- Carries a small drone's camera pod on four uprights and locates the pod's two side walls.
- Datum: centre of the top face, X forward.
- Uprights below: 5 mm round, tapped M3, at X and Y ±15.25 mm. Their screws enter from above, with 5.7 mm heads.
- Walls: 2 mm thick, inner faces at Y ±15 mm. Each passes down beside the floor with a keel 22 mm long, centred on X 0. A slot in the keel, level with the floor, has 15.2 mm flats and is 1.98 mm wide for a sheet of exactly 2 mm. Floor and walls come from one sheet, and the slot is finished 0.02 mm under its measured thickness.
- Between the walls: three 5 mm standoffs, screwed on through both walls, hold them 30 mm apart. The front one is at X 17, 10.5 mm up; its screw heads are 5.7 mm wide and reach Y ±18.65.
- In front: a 2 mm plate spans the walls and leans back at 45°. The back of its lower edge is at X 22.3, 11 mm up.
- Underneath: the drone's base plate is 10 mm below the floor and reaches past X 28.
- Propellers: 3-inch ones sweep 38.1 mm round the motors, which are at X and Y ±54.8 mm.
- Antennas: SMA sockets (1/4-36) in front and on both sides. The plug's nut, 8 mm across flats, must turn clear of a screw head at X 2.5 that reaches Y ±18.6.
- Leads, and a fingertip, must pass through the middle.
- Crash load: 50 N rearward on a wall's top edge, 34.5 mm up.
- The maker has no extraction for glass or conductive dust. Volume: 300 a year.

The walls have no screws into the floor, so the outline itself must hold them fore and aft and in pitch. The standoffs keep them from sliding outward off it. I mill it from 2 mm phenolic laminate.

- On each side, a notch 22.1 mm long takes the keel with 0.05 mm at each end, which stops the wall moving fore and aft.
- Inside the notch a 15 mm tenon presses into the keel's slot and resists pitching. Its root is filleted. I estimate 75 MPa in bending and 45 MPa in shear there under the crash load, to be tested; its corners are the weak spot.
- The notch's inner corners are drilled out at 1 mm radius, so the keel seats.
- Each tenon continues as a 10 mm ear for an antenna. Its 6.5 mm hole is 23.5 mm from the middle: the nut is 9.2 mm over its corners, so it passes the screw head by at least 0.28 mm. A third ear runs out sideways from the right front corner to Y −28.5. Its end is 10 mm wide, from X 11.5 to 21.5, and its hole is at X 16.5, Y −23.5. A hole straight ahead, at X 21, Y −5, can't take an antenna: the leaning front plate is only 12.3 mm above it, and the base plate 10 mm below. Out here the antenna stands outside the wall, and its nut passes the front standoff's screw head by 0.23 mm. The ear's rear edge starts in line with the notch and leans 0.45 mm away from it, so that the keel slides in past it. The ear's rounded corner is 43.2 mm from the motor's axis, 5.1 mm outside the propeller's sweep, and the nut 6.7 mm outside it. A 4-inch propeller, which sweeps 50.8 mm, would strike the antenna.
- A 14 mm square window lets leads and a fingertip through.

The model, in CadQuery:

```python
"""Floor plate. The origin is the centre of the underside, so the brief's datum, the top face, is at Z 2."""

import cadquery as cq

M3_HOLE = 3.2
LEAD_IN = 0.3
STACK = 30.5  # the square of the four uprights, a standard size for flight boards
BAY = 30  # between the inner faces of the walls
POD_T = 2
EDGE_R, SMALL_R, BEND_R = 0.5, 1, 2  # corner radii of the outlines
RELIEF_R = 1  # in the inner corners of the notches, so that the keel seats
SMA_HOLE = 6.5  # for the 1/4-36 barrel of an SMA antenna socket
EAR_W = 10  # the ears that carry these holes
KEEL_X = 11
FLOOR_HALF, FLOOR_EDGE = 18.5, 17
KEEL_PLAY = 0.05  # at each end of a keel: the notch takes the pod's fore-and-aft loads
FLOOR_NOTCH = KEEL_X + KEEL_PLAY
TENON_W = 15
FRONT_EAR_X = 21.5  # this ear runs out sideways, as the pod's leaning front plate is in an antenna's way straight ahead
SIDE_EAR_Y = 28.5
NOTCH_CORNERS = [(x * FLOOR_NOTCH, y * BAY / 2) for x, y in ((1, 1), (1, -1), (-1, -1), (-1, 1))]
FLOOR_ANTENNAS = [(0, EAR_W / 2 - SIDE_EAR_Y), (FRONT_EAR_X - EAR_W / 2, EAR_W / 2 - SIDE_EAR_Y), (0, SIDE_EAR_Y - EAR_W / 2)]
FLOOR_WINDOW, FLOOR_WINDOW_R = (14, 14), 3  # for the leads to the flight boards, and a fingertip to the camera's plug


def outline(corners):
    """A face through corners (x, y, radius), anticlockwise."""
    points = [c[:2] for c in corners]
    face = cq.Sketch().polygon(points + points[:1])
    for x, y, radius in corners:
        if radius:
            face = face.reset().vertices(cq.selectors.NearestToPointSelector((x, y, 0))).fillet(radius)
    return face.reset()


def floor_outline():
    """On each side a notch for the keel, a tenon in the notch, and an antenna ear on the tenon; a third ear at the right front corner."""
    half, notch, tenon, ear = FLOOR_HALF, FLOOR_NOTCH, TENON_W / 2, EAR_W / 2
    inside, outside = BAY / 2, BAY / 2 + POD_T
    ramp = notch - (half - FLOOR_EDGE)
    steps = [(ear, -SIDE_EAR_Y, BEND_R), (ear, -outside, SMALL_R), (tenon, -outside, EDGE_R), (tenon, -inside, SMALL_R),
             (notch, -inside, 0), (notch, -half, SMALL_R), (half, -half, BEND_R)]
    right = [(-x, y, r) for x, y, r in reversed(steps)] + steps
    # the front ear's rear edge leans away from the notch, clear of the keel as it slides in
    front = [(notch, -half, 0), (FRONT_EAR_X - EAR_W, -SIDE_EAR_Y, BEND_R), (FRONT_EAR_X, -SIDE_EAR_Y, BEND_R), (FRONT_EAR_X, -inside, BEND_R),
             (FLOOR_EDGE, -ramp, BEND_R), (FLOOR_EDGE, ramp, BEND_R), (half, notch, BEND_R)]
    left = [(-x, -y, r) for x, y, r in right]
    rear = [(-half, notch, BEND_R), (-FLOOR_EDGE, ramp, BEND_R), (-FLOOR_EDGE, -ramp, BEND_R), (-half, -notch, BEND_R)]
    return outline(right[:-2] + front + left + rear)  # the front ear replaces the right side's last two corners


profile = floor_outline()
window = cq.Workplane("XY").rect(*FLOOR_WINDOW).extrude(POD_T).edges("|Z").fillet(FLOOR_WINDOW_R)
plate = (
    cq.Workplane("XY")
    .placeSketch(profile)
    .extrude(POD_T)
    .cut(window)
    .faces(">Z")
    .workplane(origin=(0, 0, 0))
    .pushPoints(NOTCH_CORNERS)
    .hole(2 * RELIEF_R)
    .faces(">Z")
    .workplane(origin=(0, 0, 0))
    .rarray(STACK, STACK, 2, 2)
    .cskHole(M3_HOLE, M3_HOLE + 2 * LEAD_IN, 90)
    .faces(">Z")
    .workplane(origin=(0, 0, 0))
    .pushPoints(FLOOR_ANTENNAS)
    .hole(SMA_HOLE)
)

result = plate
```
